- Driven wheel of a children's floor robot. Its outside shows, so it must look clean and offer little to grip.
- Datum: end face of the axle's bearing boss, x outward. Nothing of the wheel may touch the boss, which can come 0.3 mm closer in use.
- Axle: steel, 3.8 mm across from x = 0.8 to its tip at 9.2, knurled from 1.6 to 8.2.
- Tyre: a soft ring, 35.4 mm inside, 40 outside, 4.8 wide. It wants 0.6 mm of stretch, its middle at x = 4.2, and must not walk off sideways.
- The robot's side wall stands at x = 7.3 at axle height. The wheel arch has a radius of 21.3.
- Outermost point: x = 11.6 at most.
- Loads: 90 N pull outward, 55 N from the floor, 35 mN m, a drop from 850 mm.
- 200,000 a year.

A smooth dome answers both looks and grip: its edge lies 0.4 mm inside the robot's side at axle height, so only the curve stands out, by about 4 mm. It is moulded in ABS in a polished cavity.

The tyre sits in a groove 36 mm across at its floor, which gives the 0.6 mm stretch, between flanges of 38.6 that stop it walking. Two side cores form this groove.

From behind, the wheel is hollow. Rim, hub and dome are about 1.5 to 2 mm thick, and six ribs of 1.2 mm carry a knock from the rim to the hub. A solid wheel would sink on its visible face.

The bore is 3.77 mm and 8.4 deep, closed at the axle's tip, so the tip sets the depth when the wheel is pressed on. A 90 N pull over the knurled length is 90 / (π × 3.8 × 6.6) = 1.1 MPa; the grip still needs a test.

The model, in CadQuery:

```python
"""Wheel. z runs outward from its inner face, which lies at the brief's x = 0.8.
WHEEL_IN, WHEEL_OUT and AXLE_SPAN are measured from the robot's middle, 27.4 inward of the brief's datum."""

import math
import cadquery as cq

WHEEL_OUT = 39
TYRE_W = 4.8
RIM_D = 36
WHEEL_IN = 28.2
DOME_LINE = [(10, 10.55), (15.6, 9.5), (19.3, 1.3 + TYRE_W)]  # radius and height where each arc of the dome ends
SPIGOT_D = 3.8
AXLE_SPAN = (0.2, 36.6)
KNURL_PRESS = 0.03
WHEEL_BORE = SPIGOT_D - KNURL_PRESS


def turned(profile):
    """A profile of (radius, height) revolved about z."""
    return profile.close().revolve(360, (0, 0, 0), (0, 1, 0))


def chamfered_bore(d, start, end, lead=0.3):
    """A bore along z with a lead-in at its start."""
    inward = math.copysign(lead, end - start)
    points = [(0, start), (d / 2 + lead, start), (d / 2, start + inward), (d / 2, end), (0, end)]
    return turned(cq.Workplane("XZ").polyline(points))


tip, rim, flange = WHEEL_OUT - WHEEL_IN, RIM_D / 2, DOME_LINE[-1][0]

# the dome's first arc is level at the axis
x, y = DOME_LINE[0]
crown_r = (x**2 + (tip - y) ** 2) / (2 * (tip - y))
crown_mid = (x / 2, tip - crown_r + math.sqrt(crown_r**2 - (x / 2) ** 2))

body = turned(
    cq.Workplane("XZ")
    .moveTo(0, tip)
    .threePointArc(crown_mid, DOME_LINE[0])
    .tangentArcPoint(DOME_LINE[1], relative=False)
    .tangentArcPoint(DOME_LINE[2], relative=False)
    .lineTo(flange, 1 + TYRE_W)
    .lineTo(rim, 1 + TYRE_W)
    .lineTo(rim, 1)
    .lineTo(flange, 1)
    .lineTo(flange, 0)
    .lineTo(0, 0)
)

# hollow between hub, ribs and rim
room = turned(
    cq.Workplane("XZ").polyline(
        [
            (SPIGOT_D - 0.1, 0),
            (rim - 1.5, 0),
            (rim - 1.7, tip - 2.9),
            (11, tip - 1.9),
            (SPIGOT_D + 0.1, tip - 1.7),
        ]
    )
)
room = room.edges("%CIRCLE").edges(cq.selectors.RadiusNthSelector(-2)).fillet(1.5)
rib = cq.Workplane("YX", origin=(0, 0, tip)).rect(1.2, RIM_D).extrude(tip - 2, taper=0.6)
for a in range(0, 180, 60):
    room = room.cut(rib.rotate((0, 0, 0), (0, 0, 1), a))

result = body.cut(room).cut(chamfered_bore(WHEEL_BORE, 0, AXLE_SPAN[1] - WHEEL_IN))
```
